Sample bottles of 750 mL spin in a centrifuge, and this part closes them. One design must fit both a polycarbonate and a polypropylene bottle. Heights are from the bottle's rim.
- Neck: round thread, 64 mm across with 4 mm pitch, over the first 12 mm below the rim. The shoulder starts 18 mm down.
- Mouth: bevelled inside, from 60.2 mm across at the rim to 59.1 mm at 3 mm down.
- Tight against watery samples and solvents, with no loose seal to lose.
- Closed and opened by hand, at about 1.5 N m.
- At full speed it is pressed towards the bottle with up to 497² x 0.083 / 9.81 = 2,100 x g.
- To pass the rotor's arms: at most 76 mm across and 5 mm above the rim.
- Used at -10 to 40 °C, washed, and autoclaved empty at 121 °C.
- We need 4,000 a year.

With no loose seal allowed, the cap seals with its own material. A ring under the ceiling tapers like the mouth's bevel, about 10° a side, and wedges into it. It first grips at 0.04 mm a side, while the ceiling is still 0.7 mm above the rim. The thread's pull therefore goes into the wedge and not onto the rim.

PP suits solvents and the autoclave, and it gives enough for the ring to follow the mouth. Injection moulding makes thread, ring and grip in one shot. Sealing at -10 °C is to be tested, because PP stiffens in the cold.

The top is mostly 2.5 mm thick inside the ring and the skirt 2.2 to 2.4 mm behind the thread, so the walls cool evenly. The ring thins from 1.7 mm at its root to about 1 mm at its edge, which helps it leave the mould. Twelve ribs, about 0.6 mm proud, give wet fingers a grip. At 71 mm across, the cap passes the rotor's arms.

The part in OpenSCAD (millimetres):

```openscad
// Bottle cap. z = 0 is the bottle's rim; the ring under the ceiling wedges into the mouth's bevel, and seals before the rim lands.

$fn = 192;

NECK_D = 64;
NECK_THREAD_L = 12;
// the mouth is faced and bevelled for the cap's seal ring
NECK_BORE = 59.1;
BEVEL_R = 30.1;
BEVEL_L = 3;
CAP_R = 34.5;
CAP_H = 20;
CAP_TOP = 2.5;
CAP_RIBS = 12;
// the ring as it first grips; the thread draws it on into the gap
SEAL_T = 1.7;
SEAL_PRESS = 0.04;
RIM_GAP = 0.7;

eps = 0.01;

function lean(height, angle) = height * tan(angle);

skirt = CAP_TOP - CAP_H;
top_r = CAP_R - lean(CAP_H, 1);
seal = BEVEL_R + SEAL_PRESS;

// The rounded top edge, from the leaning side to the flat top.
edge_r = 1.5;
side_angle = atan((CAP_R - top_r) / (CAP_H - 2));
edge_x = top_r - edge_r * tan((90 - side_angle) / 2);
edge_steps = 24;
top_edge = [
    for (i = [0 : edge_steps])
        let (a = side_angle + (90 - side_angle) * i / edge_steps)
            [edge_x + edge_r * cos(a), CAP_TOP - edge_r + edge_r * sin(a)]
];

module shell() {
    rotate_extrude()
        polygon(concat(
            [
                [0, 0],
                [seal - SEAL_T, 0],
                [seal - SEAL_T + 0.1, -BEVEL_L],
                [NECK_BORE / 2 + SEAL_PRESS, -BEVEL_L],
                [seal, 0],
                [seal + 0.1, RIM_GAP],
                [NECK_D / 2, RIM_GAP],
                [NECK_D / 2, -NECK_THREAD_L],
                [NECK_D / 2 + 0.6, skirt],
                [CAP_R + 1, skirt],
                [CAP_R + 0.9, skirt + 2],
                [CAP_R, skirt + 2]
            ],
            top_edge,
            [
                [10.2, CAP_TOP],
                [9.8, CAP_TOP + 0.4],
                [1.9, CAP_TOP + 0.4],
                [1.6, CAP_TOP + 0.7],
                [0, CAP_TOP + 0.7]
            ]
        ));
}

module ribs() {
    rib_h = CAP_H - 3.6;
    for (i = [0 : CAP_RIBS - 1])
        rotate([0, 0, 15 + i * 360 / CAP_RIBS])
            translate([top_r, 0, skirt + 2 - eps])
                cylinder(h = rib_h + eps, r1 = 0.9, r2 = 0.9 - lean(rib_h, 1), $fn = 48);
}

union() {
    shell();
    ribs();
}
```
